A roller conveyor stands on four legs, on two struts of the cell's floor frame. Each leg needs a foot that lets the conveyor be taken off and put back in the same place.

- Leg: 40 x 40 x 3 box section, welded upright on the foot's centre.
- Strut: 60 x 60 x 6 box section, running lengthwise under it, with 12 mm outer corners. Its upper wall can be tapped.
- Room along the strut: 50 either way from the leg's centre.
- Load on a foot, when somebody pushes the conveyor with 300 N: up to 700 N down or 200 N up, with 11 N m at the leg's root.
- The welded conveyor may be a few millimetres out of true.

Indoors; 600 a year.

The strut's flat top is only 60 - 2 x 12 = 36 wide, so screws beside the leg would land on its round corners. I put one in front of the leg and one behind, on the strut's centreline.

That makes a plate of 50 x 88. It keeps 6 inside the room at each end. The two M6 holes lie 33 from the centre: 13 from the leg's wall, which leaves 8 beside a 10 mm head for weld and key.

6.35 mild steel is plenty. Pushed lengthwise, the foot tips about its far end, and with the lift a screw holds (11,000 + 200 x 44) / 77 = 257 N. On a 13 lever that bends the plate with about 10 MPa. Pushed sideways, it tips about the edge of the strut's flat, only 18 from the screws: each then holds (11,000 + 200 x 18) / (2 x 18) = 406 N, and the plate sees about 16 MPa.

The blank is laser-cut with 4 mm corners. The holes wait until the conveyor is welded; then all four feet are drilled to one template, and the struts to the same one. Welding distortion therefore doesn't reach the holes. It can still leave a foot standing off its strut: that gap is shimmed before the screws are tightened, and the shim stays with its foot. Over a shim of 3, an M6 x 16 screw still fills the strut's 6 mm wall. It is powder-coated with the conveyor.

The model, in CadQuery:

```python
"""Leg foot."""

import cadquery as cq

CLEAR = {3: 3.4, 4: 4.5, 5: 5.5, 6: 6.6, 8: 9, 10: 11, 12: 13.5, 16: 17.5}

FOOT_T = 6.35
LEG_FOOT = (50, 88)
LEG_FOOT_SCREWS = [(0, -33), (0, 33)]  # feet and struts are drilled after welding, to one template

result = (
    cq.Workplane("XY")
    .rect(*LEG_FOOT)
    .extrude(FOOT_T)
    .edges("|Z")
    .fillet(4)
    .faces(">Z")
    .workplane(origin=(0, 0, FOOT_T))
    .pushPoints(LEG_FOOT_SCREWS)
    .hole(CLEAR[6])
)
```
